- Links a switch shaft's pair of arms to a contact carrier, and holds the contacts shut as a toggle 1.6° past centre.
- Datum: the arms' pin, midway between the arms. Their inner faces are 52 mm apart.
- The carrier's pin is parallel to it, 74.14 mm away. Both pins are 11.94 mm in diameter and must turn freely.
- The carrier's two lugs measure 42 mm over their outer faces. They reach 12 mm below their pin.
- Above that pin, the carrier's body comes to 18.6 mm from the pin's centre.
- The arms swing 42° and the carrier 17°.
- Thrust along the link in a fault: up to 17 kN, an estimate still to be tested.
- Indoors, greased pins, 1,000 transfers.
- Yearly need: 900.

The link has to carry 17 kN of thrust in the narrow space between lugs and arms: (52 − 42) / 2 = 5 mm a side. A cheek of 4 mm plate fits there with 0.5 mm clear on each face.

Two cheeks joined by a web make a U that is cut by laser and folded from one S355 blank, then zinc plated. The pins press on the eyes with 17,000 / (2 × 12 × 4) = 177 MPa, half the steel's yield. Along the cheeks, 26 mm wide, the stress is 17,000 / (2 × 26 × 4) = 82 MPa. It is highest beside the web, where the section (444 mm², 60,100 mm⁴) has its centre 10.9 mm below the pins' line, so the thrust also bends it. The cheeks' upper edges, 23.9 mm above that centre, take 17,000 / 444 + 17,000 × 10.9 × 23.9 / 60,100 = 112 MPa, under a third of the yield.

The eyes are rounded to 13 mm radius, inside the 18.6 mm the carrier leaves. The web is 30 mm wide, lies 20 mm below the pins' line and ends 22 mm short of each pin, so the lugs swing clear of it.

The 12 mm eyes are reamed in line after folding. Bending errors then don't reach the 74.14 mm spacing, which sets how far the contacts are pressed shut.

The model, in build123d:

```python
"""Toggle link."""

import math
from build123d import *

PIN_D = 12
CARRIER_T = 4
ARM_X = 26
LINK_L = 74.14
CUT = Mode.SUBTRACT


def facing_up(edges):
    face = Face(Wire(edges))
    return face if face.normal_at().Z > 0 else -face


def outline(*corners):
    """A polygon; a corner (a, b, r) is rounded."""
    spots, bends = [Vector(*c[:2]) for c in corners], []
    for k, (corner, here) in enumerate(zip(corners, spots)):
        r = corner[2] if len(corner) > 2 else 0
        back, ahead = (spots[k - 1] - here).normalized(), (spots[(k + 1) % len(spots)] - here).normalized()
        half = math.radians(back.get_angle(ahead)) / 2
        reach = r / math.tan(half)
        bends.append((here + back * reach, here + (back + ahead).normalized() * (r / math.sin(half) - r), here + ahead * reach) if r else (here,))
    edges = []
    for last, bend in zip(bends[-1:] + bends, bends):
        if (bend[0] - last[-1]).length > 1e-6:
            edges.append(Edge.make_line(last[-1], bend[0]))
        if len(bend) == 3:
            edges.append(Edge.make_three_point_arc(*bend))
    return facing_up(edges)


def circles(d, centres=((0, 0),)):
    return [Face(Wire.make_circle(d / 2, Plane((a, b, 0)))) for a, b in centres]


def folded(t, *path, r=None):
    """The section of a folded sheet, which lies to the left of the path; the inside radius is r, or t."""
    r, spots = r or t, [Vector(*p) for p in path]
    lefts = [Vector(0, 0, 1).cross(b - a).normalized() for a, b in zip(spots, spots[1:])]
    near, far = [], []
    for here, before, after in zip(spots, lefts[:1] + lefts, lefts + lefts[-1:]):
        there, turn = here + (before + after) * (t / (1 + before.dot(after))), before.cross(after).Z
        radii = (0, 0) if abs(turn) < 1e-6 else (r + t, r) if turn > 0 else (r, r + t)
        near.append((here.X, here.Y, radii[0]))
        far.append((there.X, there.Y, radii[1]))
    return outline(*near, *far[::-1])


def pad(axis, start, end, *faces, mode=Mode.ADD):
    """Extrudes a sketch along an axis; its coordinates are (y, z) for X, (x, z) for Y and (x, y) for Z."""
    plane, way = {"X": (Plane.YZ.offset(start), (1, 0, 0)), "Y": (Plane.XZ.offset(-start), (0, 1, 0)), "Z": (Plane.XY.offset(start), (0, 0, 1))}[axis]
    extrude([plane.location * f for f in faces], amount=end - start, dir=way, mode=mode)


def pocket(axis, start, end, *faces):
    pad(axis, start, end, *faces, mode=CUT)


def holes(axis, start, end, d, centres=((0, 0),)):
    pocket(axis, start, end, *circles(d, centres))


x = ARM_X - 0.5
cheek = outline((-13, -13, 13), (LINK_L + 13, -13, 13), (LINK_L + 13, 13, 13), (-13, 13, 13))
with BuildPart() as part:
    pad("Y", 22, 52, folded(CARRIER_T, (-x, 0), (-x, -24), (x, -24), (x, 0), r=5))
    pad("X", x - CARRIER_T, x, cheek)
    pad("X", -x, CARRIER_T - x, cheek)
    holes("X", -x, x, PIN_D, [(0, 0), (LINK_L, 0)])

result = part.part
```
